Twenty copper tubes, 15 mm in diameter, run round the shaft in a bearing's oil bath. A header holds their ends. Three supports, a quarter turn apart, must carry them elsewhere and keep them spaced.

Heights are from the bath's floor, radii from the shaft's axis. The tubes lie at radii 308, 329, 350 and 371, at heights 19, 39, 59, 79 and 99. An M8 thread in the floor is at 284 along the support's own radius and 18 to its clockwise side. The header is bolted first, and may put the bundle 1.5 mm off.

Stay between radii 274 and 395 and below 115. A baffle at height 60 reaches out to radius 297; at each support a slot 9 wide cuts it back to 293.

The full tubes weigh 27 kg, shared by header and supports. They join the tubes on the bench. No tube may rattle in the moving oil, at up to 55 °C. 150 a year.

A single plate across the bundle can hold all twenty tubes. It is 3 thick, laser-cut from brass C260, which brazes to copper, so no tube can rattle or wear through. The holes are 15.2, which leaves 0.1 all round for the braze. At least 4.4 of metal remains round each hole.

The floor's thread lies inside the bundle, so the plate has a leg there, between radii 275 and 311. It stops at height 48, under the baffle. Its lower end is bent into a foot 18 wide and 30 long.

The foot's hole is 11 for an M8 screw. That gives 1.5 each way along the floor. A plain washer goes under the screw's head, which is 13 wide and doesn't cover the hole when it stands 1.5 off.

In height the hole gives nothing. With a foot right on the floor, a bundle that the header puts 1.5 high or low would strain the tubes. The foot's underside is therefore 1.5 above the floor; each foot is packed with 0 to 3 of shims, slotted to go in round the screw, and screwed down where the header has put it.

Each stay carries only about 27·9.81/4 = 66 N.

The part in CadQuery (millimetres):

```python
"""Cooler stay. The hoops are threaded through it and brazed. The origin is on the shaft's axis; the foot's wide hole lets the header find its own place along the floor, and shims under the foot do so in height."""

import cadquery as cq

BRAZE_GAP = 0.1
FLOOR_Z = 45
FLOOR_T = 40
FLOOR_TOP = FLOOR_Z + FLOOR_T
COOLER_Z = 144
HOOP_R = 308
HOOP_D = 15
HOOP_PITCH = 21
HOOP_RISE = 20
HOOP_COLUMNS = 4
HOOP_ROWS = 5
HOOP_RS = [HOOP_R + k * HOOP_PITCH for k in range(HOOP_COLUMNS)]
BUNDLE_R, BUNDLE_BORE_R, BUNDLE_H = sum(HOOP_RS) / HOOP_COLUMNS, 296, 106
STAY_T, STAY_R, STAY_LEG_W, STAY_LEG_H, STAY_FOOT_L, STAY_SCREW_Y, STAY_HOLE = 3, 383, 18, 48, 30, 18, 11
STAY_LIFT = 1.5  # from the floor to the foot's underside, packed with 0 to 3 of shims
BAFFLE_SCREW_R = 284


def folded(plane, thick, start, corner, end):
    """The section of a sheet that is bent to the left, from level to upright, at its outer corner."""
    return (
        plane.moveTo(*start)
        .lineTo(corner[0] - 2 * thick, corner[1])
        .tangentArcPoint((2 * thick, 2 * thick))
        .lineTo(*end)
        .lineTo(end[0] - thick, end[1])
        .lineTo(corner[0] - thick, corner[1] + 2 * thick)
        .tangentArcPoint((-thick, -thick))
        .lineTo(start[0], start[1] + thick)
        .close()
    )


def stay_plate():
    """Seen along the hoops, with heights from the floor; its leg ends above the bend."""
    return (
        cq.Workplane("XZ")
        .moveTo(BUNDLE_BORE_R, COOLER_Z - FLOOR_TOP - BUNDLE_H / 2)
        .rect(STAY_R - BUNDLE_BORE_R, BUNDLE_H, centered=False)
        .extrude(STAY_T / 2, both=True)
        .moveTo(BAFFLE_SCREW_R - STAY_LEG_W / 2, STAY_LIFT + 3 * STAY_T)
        .rect(2 * STAY_LEG_W, STAY_LEG_H - STAY_LIFT - 3 * STAY_T, centered=False)
        .extrude(STAY_T / 2, both=True)
    )


foot = folded(
    cq.Workplane("YZ", origin=(BAFFLE_SCREW_R, 0, 0)),
    STAY_T,
    (STAY_T / 2 - STAY_FOOT_L, STAY_LIFT),
    (STAY_T / 2, STAY_LIFT),
    (STAY_T / 2, STAY_LEG_H),
).extrude(STAY_LEG_W / 2, both=True)

hoop_holes = (
    cq.Workplane("XZ", origin=(BUNDLE_R, 0, COOLER_Z - FLOOR_TOP))
    .rarray(HOOP_PITCH, HOOP_RISE, HOOP_COLUMNS, HOOP_ROWS)
    .circle(HOOP_D / 2 + BRAZE_GAP)
    .extrude(STAY_T, both=True)
)

screw_hole = (
    cq.Workplane("XY")
    .center(BAFFLE_SCREW_R, -STAY_SCREW_Y)
    .circle(STAY_HOLE / 2)
    .extrude(2 * STAY_T, both=True)
)

result = stay_plate().union(foot).cut(hoop_holes).cut(screw_hole)
```
